A dry transformer's low-voltage coil is wound from aluminium foil in two layers, with an air duct between them for cooling. Spacers keep the duct open. They go in during winding, and the outer layer is wound over them.

- Inner layer: outside radius 143 mm. Outer layer: inside radius 155 mm.
- The coil is 991 mm tall and stands upright; air rises through the duct.
- Four spacers per coil, in line with the 50 mm wide blocks that clamp the coil's ends.
- They should block as little of the duct as they can.
- Up to 250 V between the layers.
- The finished coil is baked to cure its resin. In service its temperature trip is set at 150 °C.
- Three coils per transformer, 60 transformers a year: 720 spacers.

The spacer stands on edge in the duct: 12 mm in the radial direction, to fill the space between the layers, and only 6 mm wide, to block little of the air's path.

Four are too few, though, to wind the outer layer over. They stand 80° and 100° apart in turn, and foil under tension pulls straight from one to the next. Across the wider gap it would pass 102 mm from the coil's axis, but the inner layer stands at 143 mm: the foil would lie on that layer and shut most of the duct. The coil's designer is therefore asked to keep the four in line with the blocks and to add 14 of the same stick between them: three in each narrower gap and four in each wider one, 20° apart. One of these would meet the temperature probe in the duct, so it stands 4° further from the probe, which leaves one gap of 24°. The foil then dips by no more than 3 mm between the sticks, and leaves at least 9 mm of duct. The 18 take 108 mm of a mean circumference of 936 mm, or 12% of the air's path, and a year's need becomes 3240 instead of the brief's 720. All 18 are alike, and the model draws one.

At that width the faces can stay flat. Across 6 mm, a 143 mm radius falls away by only 0.03 mm, and the resin makes that up.

The length is 991 mm, the coil's full height. The outer layer is therefore supported right to its ends, where the clamping blocks press.

Pultruded glass-fibre strip suits the job. Its fibres run lengthwise, so a long, thin stick stays straight while foil is wound over it. It insulates the layers from each other, and with a heat-resistant resin it stands the baking and the 150 °C. The strip comes with the right section and is only sawn to length.

The model, in FreeCAD:

```python
"""Duct stick."""

import FreeCAD as App
import Part
from FreeCAD import Vector

LV_RS = (130, 143, 155, 167)
LV_H = 1000
PAD_T, PAD_SQUEEZE = 12, 3


def both(half):
    return (-half, half)


def block(xs, ys, zs):
    size = [max(span) - min(span) for span in (xs, ys, zs)]
    return Part.makeBox(*size, Vector(min(xs), min(ys), min(zs)))


LV_SPAN = (-LV_H / 2, LV_H / 2 - PAD_T + PAD_SQUEEZE)


def make_duct_stick():
    return block((0, LV_RS[2] - LV_RS[1]), both(3), LV_SPAN)


result = make_duct_stick()
Part.show(result)
```
